Design the arm that carries one motor of a six-rotor camera drone and plugs into its frame, pulled out by fingertips. In mm, x runs outward from the frame's centre, z up from the top plate's upper face.

- Frame: plate faces at z −2 and −27. Socket stops at x 92.5; its sides bear by crush ribs, 31.7 apart there, 33.4 at x 117.5, leaning in 0.6° upward.
- Connector: 15 × 7.4, centred at z −20.5; its ears grip between x 92.4 and 95.9.
- Root lid: four pads on top, 0.04 too tight under the upper plate; underside z −4.75, bosses to −6.6; screws at (116, ±10), (142, ±11).
- Duct cover below, x 135 to 372; tongues 6.0 across melt 0.2 into each side.
- Motor: foot centre (402.5, 31.5), axis leaning 8° inward, on a 2.5 plate. Four M2.5 screws on a 55 circle join plate and pod cover, 11.5 apart, round a 53 board.

Wires: two 2.6, two 1.1. Load: 21 N thrust, 0.48 N m. Outdoors; 12,000 yearly.

The arm must be beam, wire duct, plug and motor pod at once. At 12,000 a year one moulding in PA6-GF30 does all four.

Thrust bends the root with 21 N × 283 mm = 5.9 N m. Its flanks are a 2° wedge that follows the socket. Four ramped pads on the underside stand 0.04 mm proud of the plate's face, and the lid's four do the same above, where thrust presses the root up at the mouth, so the root seats without rocking.

The beam is a spine 9.4 mm wide round a 5.6 mm channel, which leaves 1.9 mm walls and the 0.2 mm a side that the cover's tongues melt into. A lattice of 1.6 mm ribs at 21 mm pitch ties it to a low rail on each side, against side loads. Its openings narrow upward, since the core forms them from below.

The pod is a ring 61 mm across with four bosses. The screws lean 8° but the core draws straight, so their holes are slots, 4.8 × 3.1 mm. A sunk ring with a curved fin gives the fingertips their hold.

The model, in CadQuery:

```python
"""Arm."""

import math
import cadquery as cq

DRAFT = 0.6  # degrees, on all mouldings
CORNER_R, RIB_R = 1, 0.5  # inside corners of the mouldings: half a wall where two walls meet, a quarter at the root of a rib or boss
PLATE_T, PLATE_GAP = 2, 25
ROOF, DECK = -PLATE_T, -PLATE_T - PLATE_GAP  # the two faces between which the arms plug in
SMALL_PILOT = 2
SOCKET_MOUTH = 119
WEDGE, NIP = 2, 0.04  # the root's flanks taper by so many degrees; each rib and pad that it seats on is so much too tight
SEAT_PADS, SEAT_PAD_Y, SEAT_PAD_W, PAD_RAMP = [(95, 102), (111.5, 119.5)], 14.5, 1.8, 2  # on the root's top and underside, from x to x
PLUG_Z = -20.5
PLUG_SIZE = (15, 7.4)
FLOAT = 0.3
MOTOR_R, LEAN, MOTOR_MID, MOUNT_Z = 400, 8, 18, 31.5
MOUNT_X = MOTOR_R + MOTOR_MID * math.sin(math.radians(LEAN))
MOUNT = cq.Location((MOUNT_X, 0, MOUNT_Z), (0, 1, 0), -LEAN)  # the motor's foot
ROOT_END, ROOT_HEEL, ROOT_SEAM, ROOT_HALF, ROOT_WALL, END_WALL, FLOOR_T = 92.5, 128, 146, 16.8, 1.8, 3, 2
RELIEF = 0.25  # round the root, between its ribs and pads
ROOT_TOP, ROOT_BOTTOM, COVER_T = ROOF - RELIEF, DECK + RELIEF, 2.5
COVER_BOSS_Z = -6.6
COVER_SCREWS = [(x, s * y) for x, y in ((116, 10), (142, 11)) for s in (1, -1)]
FEET, FOOT_Z, ARM_FOOT_D, BOSS_D = [(144.4, 14.2), (144.4, -14.2)], -32, 4.6, 5.8  # an arm stands on them when it is unplugged
BELLY_X = 372  # the underside is one plane from the heel to here, where it meets the pod's
BEAM = [(146, 16.4, -2.2, 0.1, -2), (166, 16.3, -1.7, 0.4, -1.5), (186, 15.3, -0.2, 3.8, -0.4), (206, 14.3, 1.8, 6.8, 0.7), (226, 13.5, 4.1, 7.8, 1.5),
        (246, 12.9, 6.6, 7.7, 2), (266, 12.5, 9.3, 7.2, 2.3), (286, 12.3, 12.2, 6.8, 2.5), (306, 12.3, 15.2, 6.5, 2.6), (326, 12.4, 18.2, 6.1, 2.6),
        (346, 13, 21.1, 5.4, 2.4), (366, 15.7, 23.5, 2.8, 1), (386, 22.5, 26.1, 0.4, -2)]
SPINE_HALF, CHANNEL_HALF, CHANNEL_START, RIB, SKIN = 4.7, 2.8, 137, 1.6, 2.2
LATTICE_START, LATTICE_PITCH, LATTICE_BAYS = 192, 21, 8
GRIP_X, GRIP_R, GRIP_FLOOR, GRIP_TOP = 165, 10.5, -5.2, 9
MOUTH_ROOF = GRIP_FLOOR - SKIN - 2  # of the channel, where it leaves the root
POD_R, POD_WALL, POD_SCREW_R, POD_BOSS_R = 30.5, 2.1, 27.5, 4.2
MOUNT_T = 2.5
POD_DEPTH = 11.5
POD_TOP, POD_BOTTOM = -MOUNT_T, -MOUNT_T - POD_DEPTH
POD_X = (MOUNT * cq.Location((0, 0, (POD_TOP + POD_BOTTOM) / 2))).toTuple()[0][0]
ON_BASE = (True, True, False)


def polar(r, angle):
    return r * math.cos(math.radians(angle)), r * math.sin(math.radians(angle))


def mirrored(half):
    """A closed outline from its half on the +y side."""
    return [*[(x, -y) for x, y in half], *reversed(half)]


def rounded(points, corner):
    return cq.Sketch().polygon([*points, points[0]]).vertices().fillet(corner)


def level(z):
    return cq.Workplane("XY", origin=(0, 0, z))


def across(x):
    return cq.Workplane("YZ", origin=(x, 0, 0))


def slab(points, half, y=0):
    """An outline seen from the side, extruded by half to each side of y."""
    return cq.Workplane("XZ", origin=(0, y + half, 0)).polyline(points).close().extrude(2 * half)


def peg(x, y, z, d, length, draft=DRAFT):
    """A round peg with diameter d at z, upward or (length < 0) downward; it narrows by the draft."""
    end = d / 2 - abs(length) * math.tan(math.radians(draft))
    way = cq.Vector(0, 0, math.copysign(1, length))
    return cq.Workplane(obj=cq.Solid.makeCone(d / 2, end, abs(length), cq.Vector(x, y, z), way))


def taper(length):
    return length * math.tan(math.radians(DRAFT))


def beam(x):
    """The beam's row at x."""
    a, b = next(((a, b) for a, b in zip(BEAM, BEAM[1:]) if x <= b[0]), BEAM[-2:])
    return [u + (v - u) * (x - a[0]) / (b[0] - a[0]) for u, v in zip(a[1:], b[1:])]


def flank(x):
    """The root's half width at its underside: a wedge as far as the socket's mouth."""
    return ROOT_HALF - max(SOCKET_MOUTH - x, 0) * math.tan(math.radians(WEDGE))


def pod_plane(x, height):
    """The height at x of a plane square to the motor's axis."""
    return MOUNT_Z + height / math.cos(math.radians(LEAN)) + (x - MOUNT_X) * math.tan(math.radians(LEAN))


def belly(x):
    """The height of the arm's underside."""
    if x >= BELLY_X:
        return pod_plane(x, POD_BOTTOM)
    return ROOT_BOTTOM + (pod_plane(BELLY_X, POD_BOTTOM) - ROOT_BOTTOM) * max(x - ROOT_HEEL, 0) / (BELLY_X - ROOT_HEEL)


POD_SCREWS = [polar(POD_SCREW_R, 45 + 90 * k) for k in range(4)]


def lattice_cells():
    """The openings on the +y side, each by the centre lines of the ribs round it."""
    spine, broad = SPINE_HALF - RIB / 2, SPINE_HALF + 0.8
    rail = lambda x: (x, beam(x)[0] - RIB / 2 - 0.1)
    node = lambda k: (LATTICE_START + k * LATTICE_PITCH, spine if k else broad)
    peak = lambda k: rail(LATTICE_START + (k + 0.5) * LATTICE_PITCH)
    last = LATTICE_BAYS
    return [[(ROOT_SEAM + 1, spine), (GRIP_X - 9.6, spine), (GRIP_X - 6.6, 8), rail(GRIP_X - 11), rail(ROOT_SEAM + 1)],
            [(GRIP_X - 6.6, 8), (GRIP_X, 10.4), rail(GRIP_X), rail(GRIP_X - 11)],
            [(GRIP_X, 10.4), (GRIP_X + 6.6, 8), rail(GRIP_X + 13), rail(GRIP_X)],
            [(GRIP_X + 8.6, broad), node(0), rail(GRIP_X + 13), (GRIP_X + 6.6, 8)],
            [node(0), peak(0), rail(GRIP_X + 13)],
            *[[node(k), node(k + 1), peak(k)] for k in range(last)],
            *[[node(k), peak(k), peak(k - 1)] for k in range(1, last)],
            [node(last), rail(366), peak(last - 1)],
            [node(last), (POD_X - POD_R + 0.4, spine), (POD_X - POD_R + 4.8, 17), rail(366)]]


def opening(cell):
    """It narrows upward, since the core forms it."""
    edge = cq.Wire.makePolygon([(x, y, 0) for x, y in cell], close=True).offset2D(0.1 - RIB / 2, "intersection")[0]
    window = cq.Sketch().face(edge).vertices().fillet(0.8)
    return level(belly(cell[0][0]) - 4).placeSketch(window).extrude(29, taper=DRAFT)


def section(x, side):
    """A closed wire across the arm from its half on the +y side."""
    return cq.Wire.makePolygon([(x, y, z) for y, z in side] + [(x, -y, z) for y, z in reversed(side)], close=True)


def beam_section(x, half, top, fall, rise):
    low, edge = belly(x) + rise, top - fall
    return section(x, [(SPINE_HALF, belly(x) - 0.5), (half + taper(edge - low), low), (half, edge), (SPINE_HALF, top)])


def channel_section(x, top):
    return section(x, [(CHANNEL_HALF - taper(z - belly(x)), z) for z in (belly(x) - 3, top)])


def channel():
    """The harness lies in the spine. The roof steps down under the grip."""
    grip_room, end = GRIP_FLOOR - SKIN, POD_X - POD_R + 4
    steps = [(ROOT_SEAM + 2, MOUTH_ROOF), (ROOT_SEAM + 2.2, -4.4), (GRIP_X - GRIP_R - 0.2, -4.4), (GRIP_X - GRIP_R, grip_room), (GRIP_X + GRIP_R, grip_room)]
    rise = [(x, beam(x)[1] - SKIN) for x in (GRIP_X + GRIP_R + 0.2, 206, 246, end)]
    points = [(CHANNEL_START, MOUTH_ROOF), *steps, *rise, *[(x, belly(x) - 2) for x in (end, CHANNEL_START)]]
    side = (
        cq.Sketch()
        .polygon([*points, points[0]])
        .vertices(cq.selectors.BoxSelector((ROOT_SEAM, -100, -1), (LATTICE_START, 100, 1)))
        .fillet(CORNER_R + 0.2)
        .reset()
        .vertices(cq.selectors.BoxSelector((LATTICE_START, -100, -1), (BELLY_X, 100, 1)))
        .fillet(100)
        .reset()
    )
    run = cq.Vector(BELLY_X - ROOT_HEEL, 0, belly(BELLY_X) - ROOT_BOTTOM).normalized() * (end - CHANNEL_START + 20)
    bore = cq.Solid.extrudeLinear(channel_section(ROOT_HEEL, ROOF), [], run)

    def under_roof(edge):
        c = edge.Center()
        return CHANNEL_START + 1 < c.x < BELLY_X and abs(c.y) > CORNER_R and c.z > belly(c.x)

    return (
        cq.Workplane("XZ", origin=(0, SPINE_HALF, 0))
        .placeSketch(side)
        .extrude(2 * SPINE_HALF)
        .intersect(cq.Workplane(obj=bore))
        .edges()
        .filter(under_roof)
        .fillet(CORNER_R)
    )


def underside():
    """All that lies below the arm."""
    far = POD_X + 60
    return slab([(40, ROOT_BOTTOM), *[(x, belly(x)) for x in (ROOT_HEEL, BELLY_X, far)], (far, -70), (40, -70)], 40)


def over_cheeks():
    """All that lies above the slope on which the spine's channel opens into the root."""
    toe, head = (CHANNEL_START - 2, belly(CHANNEL_START)), (ROOT_SEAM, MOUTH_ROOF - 0.5)
    return slab([(ROOT_END, toe[1] - 5), (toe[0], toe[1] - 5), toe, head, (head[0], 5), (ROOT_END, 5)], ROOT_HALF)


def root_room():
    """The compartment under the root cover."""
    rim, inner = ROOT_TOP - COVER_T, lambda x: (x, flank(x) - taper(PLATE_GAP) - ROOT_WALL)
    # the spine's walls run on into it
    cheeks = (
        level(ROOT_BOTTOM)
        .polyline(mirrored([(ROOT_HEEL, SPINE_HALF), (ROOT_SEAM + 1, SPINE_HALF)]))
        .close()
        .extrude(PLATE_GAP, taper=DRAFT)
        .cut(over_cheeks())
    )

    def round_floor(edge):
        c = edge.Center()
        return c.z < ROOT_BOTTOM + 6 and abs(c.x - ROOT_HEEL) > 1  # not the crease at the heel

    def cheek_root(edge):
        box = edge.BoundingBox()
        return CHANNEL_HALF < abs(edge.Center().y) < SPINE_HALF + 1 and min(box.xlen, box.zlen) < 2  # not the slope's edges

    return (
        level(rim)
        .placeSketch(rounded(mirrored([inner(ROOT_END + END_WALL), inner(ROOT_SEAM - 0.3)]), CORNER_R + 0.2))
        .extrude(-PLATE_GAP, taper=DRAFT)
        .cut(underside().translate((0, 0, FLOOR_T)))
        .edges()
        .filter(round_floor)
        .fillet(ROOT_WALL / 2)
        .cut(cheeks)
        .edges()
        .filter(cheek_root)
        .fillet(RIB_R)
    )


def cover_boss(x, y):
    """Stands on the compartment's floor, and a rib ties it to the wall."""
    floor = (
        cq.Workplane("XY", origin=(x, y, ROOT_BOTTOM))
        .box(BOSS_D + 1.2, BOSS_D + 1.2, PLATE_GAP, centered=ON_BASE)
        .intersect(underside().translate((0, 0, FLOOR_T)))
    )
    spread = 2 * taper(PLATE_GAP)
    rib = (
        cq.Workplane("XY", origin=(x, math.copysign(13.6, y), COVER_BOSS_Z))
        .rect(1.5, 4)
        .workplane(offset=-PLATE_GAP)
        .rect(1.5 + spread, 4 + spread)
        .loft()
    )
    return (
        peg(x, y, COVER_BOSS_Z, BOSS_D - 0.4, -PLATE_GAP, -DRAFT)
        .union(floor)
        .edges(cq.selectors.NearestToPointSelector((x, y, belly(x) + FLOOR_T)))
        .fillet(RIB_R)
        .union(rib)
        .cut(underside().translate((0, 0, FLOOR_T / 2)))
    )


def seat_pads(face, way):
    """Four pads on the root's underside (way -1) or its cover (1), each behind a ramp; they wedge it between the plates."""
    crest = face + way * (RELIEF + NIP)
    pads = []
    for start, end in SEAT_PADS:
        side = [(start, face - way * 0.5), (start, face), (start + PAD_RAMP, crest), (end, crest), (end + 0.5, face), (end + 0.5, face - way * 0.5)]
        pads += [slab(side, SEAT_PAD_W / 2, y) for y in (SEAT_PAD_Y, -SEAT_PAD_Y)]
    return pads


def pod_bosses():
    return [((MOUNT * cq.Location((x, y, (POD_TOP + POD_BOTTOM) / 2))).toTuple()[0][0], y) for x, y in POD_SCREWS]


def grip_well():
    well = cq.Solid.makeCone(GRIP_R - RIB, GRIP_R - RIB + 0.2, 6, cq.Vector(GRIP_X, 0, GRIP_FLOOR), cq.Vector(0, 0, 1))
    return cq.Workplane(obj=well).edges("<Z").fillet(RIB / 2)


def grip_coring():
    """A pocket from below on each side of the spine."""
    floor = belly(GRIP_X) - 4
    plan = (
        cq.Sketch()
        .circle(GRIP_R - RIB)
        .rect(2 * GRIP_R, 2 * SPINE_HALF, mode="s")
        .clean()
        .vertices()
        .fillet(CORNER_R)
    )
    return (
        cq.Workplane("XY", origin=(GRIP_X, 0, floor))
        .placeSketch(plan)
        .extrude(GRIP_FLOOR - SKIN - floor, taper=DRAFT)
        .faces(">Z")
        .edges()
        .fillet(RIB_R)
    )


def grip_fin():
    base = GRIP_FLOOR - 0.5
    plan = (
        cq.Sketch()
        .circle(15)
        .circle(12.4, mode="s")
        .push([(14, 0)])
        .rect(10, 2 * GRIP_R - 2.4, mode="i")
        .reset()
        .clean()
    )
    front = [(-GRIP_R - 2, -20), (GRIP_R + 2, -20), (GRIP_R - 1, GRIP_TOP - 6), (GRIP_R - 4, GRIP_TOP - 0.2), (4 - GRIP_R, GRIP_TOP - 0.2), (1 - GRIP_R, GRIP_TOP - 6)]
    gusset = (
        level(base)
        .polyline(mirrored([(GRIP_X + 3, 1), (GRIP_X + GRIP_R - 1, 1)]))
        .close()
        .extrude(GRIP_TOP - GRIP_FLOOR - 2, taper=1)
        .cut(slab([(GRIP_X + 3, GRIP_TOP - 2), (GRIP_X + GRIP_R, GRIP_FLOOR + 2), (GRIP_X + GRIP_R, GRIP_TOP)], 2))
    )
    fin = (
        cq.Workplane("XY", origin=(GRIP_X - 11, 0, base))
        .placeSketch(plan)
        .extrude(GRIP_TOP - base, taper=1)
        .intersect(across(GRIP_X - 10).placeSketch(rounded(front, 2)).extrude(20))
        .union(gusset)
        .edges(cq.selectors.BoxSelector((GRIP_X + 3, -2, -3), (GRIP_X + 5, 2, 3)))  # where the gusset meets the fin
        .fillet(RIB / 2)
        .union(cq.Workplane("XY", origin=(GRIP_X, 0, base)).circle(GRIP_R + 1).extrude(0.5))  # the well's floor
    )
    floor = fin.faces("|Z").faces(">Z[-2]").val()
    return fin.newObject(floor.innerWires()[0].Edges()).fillet(RIB_R)


rim = ROOT_TOP - COVER_T
pod_screws, pod_floor = pod_bosses(), belly(POD_X - POD_R) - 1
pod_plan = cq.Workplane("XY", origin=(POD_X, 0, pod_floor))
around_pod = [(x - POD_X, y) for x, y in pod_screws]

# root: a wedge with lead-ins
root = mirrored([(ROOT_END, flank(ROOT_END) - 1), *[(x, flank(x)) for x in (ROOT_END + 2, SOCKET_MOUTH, ROOT_SEAM + 0.5)]])
arm = (
    level(ROOT_BOTTOM)
    .polyline(root)
    .close()
    .extrude(rim - ROOT_BOTTOM, taper=DRAFT)
    .cut(slab([(ROOT_END - 1, ROOT_BOTTOM + 1.2), (ROOT_END - 1, ROOT_BOTTOM - 1), (ROOT_END + 4.5, ROOT_BOTTOM - 1)], 20))
)

# pod: a ring with four bosses, square to the motor's axis
pod = (
    pod_plan
    .placeSketch(cq.Sketch().circle(POD_R).push(around_pod).circle(POD_BOSS_R).reset().clean())
    .extrude(25, taper=DRAFT)
    .cut(cq.Workplane(cq.Plane(MOUNT * cq.Location((0, 0, POD_TOP)))).box(3 * POD_R, 3 * POD_R, 20, centered=ON_BASE))
)

# beam
arm = (
    arm
    .union(cq.Workplane(obj=cq.Solid.makeLoft([beam_section(*row) for row in BEAM])))
    .union(pod)
    .cut(underside())
    .cut(root_room())
)
for pad in seat_pads(ROOT_BOTTOM, -1):
    arm = arm.union(pad)
for x, y in FEET:
    arm = arm.union(peg(x, y, FOOT_Z, ARM_FOOT_D, belly(ROOT_SEAM) + 1 - FOOT_Z, -DRAFT))

# bosses for the cover
for x, y in COVER_SCREWS:
    arm = (
        arm
        .union(cover_boss(x, y))
        .cut(peg(x, y, COVER_BOSS_Z, SMALL_PILOT + 0.1, -10))
        .cut(peg(x, y, COVER_BOSS_Z - 10, SMALL_PILOT + 0.3, -20, -DRAFT))
    )

# the plug drops into a notch in the end wall
half, sill = PLUG_SIZE[0] / 2 + FLOAT, PLUG_Z - PLUG_SIZE[1] / 2 - FLOAT
arm = arm.cut(
    across(ROOT_END - 1)
    .polyline([(-half, sill), (half, sill), (half + taper(-sill), 0), (-half - taper(-sill), 0)])
    .close()
    .extrude(END_WALL + 2)
)

# the pod's room, and slots that pass the leaning screws but draw with the mould
pod_room = (
    cq.Sketch()
    .circle(POD_R - POD_WALL)
    .push(around_pod)
    .circle(POD_BOSS_R - 0.3, mode="s")
    .reset()
    .clean()
    .vertices()
    .fillet(CORNER_R + 0.2)
)
arm = arm.cut(cq.Workplane("XY", origin=(POD_X, 0, pod_floor)).placeSketch(pod_room).extrude(25, taper=DRAFT))
for x, y in pod_screws:
    arm = arm.cut(cq.Workplane("XY", origin=(x, y, belly(x) - 1)).slot2D(4.8, 3.1).extrude(POD_DEPTH + 2, taper=DRAFT))

# finger grip: a sunk ring with a curved fin
arm = arm.cut(grip_well()).union(grip_fin()).cut(grip_coring()).cut(channel())

windows = cq.Workplane(obj=cq.Compound.makeCompound([opening(cell).val() for cell in lattice_cells()]))
arm = arm.cut(windows).cut(windows.mirror("XZ"))

result = arm
```
